An electromagnet shakes the feeding trough of a weigher. This part carries its winding and keeps it off the iron core.

- E-shaped core: the middle leg is 28 × 40 mm. The windows beside it are 14 mm wide and 42 mm deep, from their floor to the pole faces.
- Winding: 2600 turns of 0.335 mm wire, with 0.6 mm of glass tape round it, then impregnated.
- The coil runs on half waves of 220 V mains at 0.26 A, and gives off 7 W.
- An armature swings in front of the pole faces, so the part must stay at least 1 mm behind them.
- It is slid on over the leg and glued.
- Inside a dry housing, shaken at 50 Hz.
- 500 a year.

It is a rectangular tube with a flange at each end. The hole is 28.3 × 40.3 mm, which slides over the leg with 0.15 mm a side for glue. The tube's wall is 1.35 mm, the insulation between mains and core.

The length of 40 mm leaves 2 mm to the pole faces. The flanges are 1.5 mm thick and 55 mm across the windows, 0.5 mm clear of each outer leg. Between them the wire has 37 × 12 mm, or 444 mm². The 0.335 mm is bare copper; over its enamel the wire is about 0.37 mm thick. As squares, 2600 turns take 2600 × 0.37² = 356 mm², and the tape takes 37 × 0.6 = 22 mm², so 66 mm² are left for uneven layers.

At 500 a year a mould with a core and split flanges is hard to pay back. I have it sintered in PA12 powder, which needs no tool, no draft and no supports under the flanges.

The part in build123d (millimetres):

```python
"""Bobbin."""

from build123d import *

CORE_H = 40
CORE_LEG = 14
BOBBIN_L = 40
HERE = Location()
CUT = Mode.SUBTRACT


def slab(w, h, z0, z1, radius=0, centres=((0, 0),), frame=HERE, mode=Mode.ADD):
    """Rectangles with round corners, from z0 to z1 of a frame."""
    with BuildSketch(Plane(frame).offset(z0), mode=Mode.PRIVATE) as sketch:
        with Locations(*centres):
            RectangleRounded(w, h, radius) if radius else Rectangle(w, h)
    extrude(sketch.sketch, z1 - z0, mode=mode)


with BuildPart() as part:
    slab(2 * CORE_LEG + 3, CORE_H + 3, 0, BOBBIN_L, 1.5)
    for z in (0, BOBBIN_L - 1.5):
        slab(4 * CORE_LEG - 1, CORE_H + 2 * CORE_LEG - 1, z, z + 1.5, 4)
    slab(2 * CORE_LEG + 0.3, CORE_H + 0.3, 0, BOBBIN_L, mode=CUT)

result = part.part
```
